The top of a lift-and-tilt platform rests on three ball joints at a radius of 54.5 mm, 120° apart, and tilts up to 10° about them. Users screw their own plates to it and look through its middle, so at least 65 mm must stay open; a 0.4 kg payload is usual. On each joint sits a small slide, 14.5 mm long along the radius, 12 mm wide and 4.2 mm high, whose underside is 3.7 mm above the joint's centre. It has three M1.6 threads in its top, 2.1 mm deep, on a 9 mm circle, one of them toward the platform's axis. The joint is held by an arm 16 mm wide that reaches from r = 42.5 to 62.5, with its top 1.5 mm above the joint's centre. The ring must not touch the arms at any tilt, and should stand low. Forty are made each year.

I turn the ring from 6061-T6, 140 mm outside, 80 mm inside and 8 mm thick, then mill the pockets and holes, tumble and anodise it. The 30 mm band has room for the slides and leaves the view open.

To stand low, the ring swallows the slides in pockets 5.2 mm deep. These are 12.2 mm wide, which keeps each slide pointing at the axis, and 3.4 mm longer than the slide, so the cutter's corner radii lie beyond its ends. The floor left is 2.8 mm. Counterbores take 1.7 mm of it, and an M1.6 × 3 screw through the last 1.1 mm enters the slide by 1.9 mm.

The underside is then only 1.2 mm above the arms. At 10° the corners of an arm's inner end, 14.4 mm from the joint, close by 2.5 mm. A further relief, 2 mm deep and 19 mm wide, gives 3.2 mm there. Six M2.5 threads on a 57 mm radius take the user's plate.

The part in CadQuery (millimetres):

```python
"""Tripod ring; z = 0 is its underside, 2.7 mm above the joints' centres."""

import math
import cadquery as cq

M1_6, M2_5 = 1.6, 2.5
CLEAR = {M1_6: 1.8}
COUNTERBORE = {M1_6: 3.2}
MILL_R = 1.7
EDGE_BREAK = 0.2  # on the bore's lower edge
POCKET_PLAY = 0.1
LEGS = (0, 120, 240)
RING_RIM = 1.5
RING_EDGE = 0.6
STUD_PCD = 9
TRIPOD_D = 140
TRIPOD_RING_T = 8
TRIPOD_RING_BORE = 80
TRIPOD_UNDER_D = 134
TRIPOD_HOLES = (57, 30)
TRIPOD_SLIDE_R = 54.5
TRACK_SINK, TRIPOD_GRIP = 5.2, 1.1  # the slides lie in pockets, so that the ring stands low; what is left of the ring under their screws' heads
SHELF_ROOM, SHELF_ROOM_DEEP = (41.5, 65, 19), 2  # in the ring: from and to along the radius, and across
TRACK_L = 14.5
TRACK_W = 12


def polar(r, angle):
    return r * math.cos(math.radians(angle)), r * math.sin(math.radians(angle))


def pocket(length, width, depth, r):
    """A round-cornered pocket's solid, up from the underside, its middle at radius r."""
    return (
        cq.Workplane("XY")
        .box(length, width, depth, centered=(True, True, False))
        .edges("|Z")
        .fillet(MILL_R)
        .translate((r, 0, 0))
    )


def around(points):
    """The points of the first leg, at all three legs."""
    turns = [polar(1, a) for a in LEGS]
    return [(x * c - y * s, x * s + y * c) for c, s in turns for x, y in points]


def stud_screws(r=0):
    return [(r + x, y) for x, y in (polar(STUD_PCD / 2, a + 180) for a in LEGS)]


bore, thick = TRIPOD_RING_BORE / 2, TRIPOD_RING_T
ring = (
    cq.Workplane("XZ")
    .polyline([
        (bore, EDGE_BREAK),
        (bore + EDGE_BREAK, 0),
        (TRIPOD_UNDER_D / 2, 0),
        (TRIPOD_D / 2, thick - RING_RIM),
        (TRIPOD_D / 2, thick),
        (bore, thick),
    ])
    .close()
    .revolve(360, (0, 0, 0), (0, 1, 0))
    .faces(">Z")
    .edges()
    .chamfer(RING_EDGE)
)

track = pocket(TRACK_L + 2 * MILL_R, TRACK_W + 2 * POCKET_PLAY, TRACK_SINK, TRIPOD_SLIDE_R)
shelf = pocket(SHELF_ROOM[1] - SHELF_ROOM[0], SHELF_ROOM[2], SHELF_ROOM_DEEP, (SHELF_ROOM[0] + SHELF_ROOM[1]) / 2)
room = track.union(shelf)
for angle in LEGS:
    ring = ring.cut(room.rotate((0, 0, 0), (0, 0, 1), angle))

top = cq.Workplane("XY", origin=(0, 0, thick))
ring = (
    ring.copyWorkplane(top)
    .pushPoints(around([polar(TRIPOD_HOLES[0], s * TRIPOD_HOLES[1]) for s in (-1, 1)]))
    .hole(M2_5)
)
ring = (
    ring.copyWorkplane(top)
    .pushPoints(around(stud_screws(TRIPOD_SLIDE_R)))
    .cboreHole(CLEAR[M1_6], COUNTERBORE[M1_6], thick - TRACK_SINK - TRIPOD_GRIP)
)

result = ring
```
